- Holds one M18 x 1 barrel sensor, 65 mm long and about 60 g, on a wood clamping machine.
- Two places are on the flat face of a frame leg, with the sensor axis parallel to that face and 35 mm from it.
- The third is on the end of a 10 mm thick arm, with the axis 35 mm from the arm's outer face.
- The sensor is set lengthwise by turning it, then locked with a nut 24 mm across flats.
- One design has to serve all three places.
- Load: the sensor's weight, its cable and an occasional knock.
- Sawdust and glue.
- Quantity: 90 a year.

The sensing gap is set by turning the barrel, so the tab gets an M18 x 1 thread and needs only one lock nut. In 6 mm plate that thread has six turns, ample for a 60 g sensor.

The tab is 55 x 44 mm, with the hole 35 mm from one short edge. On a leg that edge is welded to the face. On the arm the same end lies flat over the 10 mm edge and is welded there, which leaves about 11 mm between the arm and the nut's corners. The other three edges lie 20 to 22 mm from the hole's centre, and the nut needs 14 mm.

I choose S235 because it welds to the frame without fuss. The blank is laser-cut with 3 mm corners, then drilled, tapped and tumbled.

The model, in CadQuery:

```python
"""Sensor tab. The short edge that goes to the leg's face, or flush with the arm's outer face, lies at x = -25."""

import cadquery as cq

STRAP_T = 6

result = (
    cq.Workplane("XY", origin=(-25, 0, 0))
    .box(55, 44, STRAP_T, centered=(False, True, False))
    .edges("|Z")
    .fillet(3)
    .faces(">Z")
    .workplane(origin=(10, 0, 0))
    .hole(18)
)
```
